- Hinge pin on which a current collector's spring-loaded arm rises and falls, through 24° in all.
- Middle of the joint is the datum, distances along the pin's axis.
- The block's tongue reaches 6 to each side, with a 5.15 hole; only its outer 2.3 on each side bears.
- The arm's two cheeks lie from 6.3 to 10.25 on each side, with 5.1 holes.
- Whole joint to stay within 18 of the middle on either side, as other collectors stand alongside.
- Usual load is the spring's, up to 67 N. A hand pushing the arm on to its stop brings about 1 kN for a moment.
- It may not work loose, yet must come out for repair with hand tools.
- Indoor crane use, dust and condensation; 20,000 needed each year.

A headed pin with a spring clip goes in from one side and comes out again without damage. The distance from head to clip groove is 20.9 mm. That is 0.4 mm more than the 20.5 mm over the cheeks, so the clip never pinches the joint.

The 5 mm shank is set by the hand load. About 500 N passes from block to cheek on each side, roughly 3.4 mm apart, which bends the pin to about 140 MPa. C10C hardened by cold working carries that without heat treatment.

It is headed in one blow and the groove is rolled to 4 mm. The head is 9.5 mm across and 1.2 mm thick at its rim, with a domed centre. A 2.5 mm tail beyond the grip backs the clip, and its end is chamfered to find the holes. Zinc plating handles condensation.

CAD program (FreeCAD, mm):

```python
"""Lift pin. Its origin is under the head, 10.25 from the middle of the joint; the shank points to -z."""

import FreeCAD as App
import Part
from FreeCAD import Vector

SLACK, CHAMFER = 0.4, 0.4  # end play of clipped pins, and their ends
LIFT_D, LIFT_HEAD, LIFT_GROOVE, LIFT_CLIP = 5, 9.5, 4, 0.7
PIN_HEAD_H, PIN_TAIL, DOME_R, DOME_TOP = 1.2, 2.5, 4.4, 2.4
FORK_W = 19.5
RING_H = 0.5
LIFT_GRIP = FORK_W + 2 * RING_H + SLACK


def clipped_pin(d, head, grip, groove, clip):
    length = grip + PIN_TAIL
    shaft = Part.makeCylinder(d / 2, length, Vector(0, 0, -length))
    end = [e for e in shaft.Edges if abs(e.CenterOfMass.z + length) < 0.01]
    shaft = shaft.makeChamfer(CHAMFER, end)

    cap = Part.makeCylinder(head / 2, PIN_HEAD_H)
    rim = [e for e in cap.Edges if abs(e.CenterOfMass.z - PIN_HEAD_H) < 0.01]
    cap = cap.makeFillet(CHAMFER, rim)

    # groove for a DIN 6799 clip
    width = clip + 0.05
    base = Vector(0, 0, -grip - width)
    ring = Part.makeCylinder(d, width, base).cut(
        Part.makeCylinder(groove / 2, width, base))
    return shaft.fuse(cap).removeSplitter().cut(ring)


pin = clipped_pin(LIFT_D, LIFT_HEAD, LIFT_GRIP, LIFT_GROOVE, LIFT_CLIP)

# domed centre
dome = Part.makeSphere(DOME_R, Vector(0, 0, DOME_TOP - DOME_R)).common(
    Part.makeCylinder(DOME_R, DOME_R - PIN_HEAD_H, Vector(0, 0, PIN_HEAD_H)))

result = pin.fuse(dome).removeSplitter()
Part.show(result)
```
